Two 6805 bearings carry a robot's turning camera head on a fixed spindle of 25.01 mm. Their inner rings, 25 x 28.8 mm, stand 36 mm apart face to face. A nut on the spindle clamps them with up to 5 kN. Something between the rings must carry this force, or it will go through the balls.

The outer rings are held apart by an aluminium spacer, 36 mm long with a 32 mm bore, which turns with the head while the inner rings stand still. The space is greased and sealed. Winter and summer must not change the bearings' play. 200 a year.

The length does the work here. At 36 mm, the same as the outer spacer, the sleeve lets the nut clamp ring, sleeve and ring into one solid stack, and the balls see none of the 5 kN. Sleeve and spacer should be faced to the same length, as any difference becomes play or preload.

Aluminium 6061 matches the outer spacer, so both grow alike with temperature. The sleeve is turned from tube and parted off.

The 25.1 mm bore slides over the spindle with 0.09 mm to spare. The outside is 28 mm: inside the rings' 28.8 mm shoulders, and 2 mm clear of the turning spacer. That leaves 121 mm² of metal, which carries 5 kN at 41 MPa, far below the alloy's yield.

The model, in build123d:

```python
"""Pan sleeve. As long as the spacer: the spindle's nut clamps the inner rings through it, and not through the balls."""

from build123d import *

def rect(u0, u1, v0, v1, r=0):
    return [(u0, v0, r), (u1, v0, r), (u1, v1, r), (u0, v1, r)]


pan_bearings = (-197, -154)  # two 6805, 25 x 37 x 7


def outline(corners):
    """A face from corners (u, v) or (u, v, radius)."""
    with BuildSketch() as sketch:
        Polygon(*[c[:2] for c in corners], align=None)
        for u, v, *r in corners:
            if r and r[0]:
                fillet(sketch.vertices().sort_by_distance((u, v, 0))[0], r[0])
    return sketch.face()


def turned(profile, mode=Mode.ADD, plane=Plane.XY, arc=360):
    """A profile of (radius, height) revolved about the plane's normal."""
    revolve(plane * (Plane.XZ * outline(profile)), Axis(plane.origin, plane.z_dir), arc, mode=mode)


bore = 25.1
outside = 28
length = pan_bearings[1] - pan_bearings[0] - 7

with BuildPart() as part:
    turned(rect(bore / 2, outside / 2, 0, length))

result = part.part
```
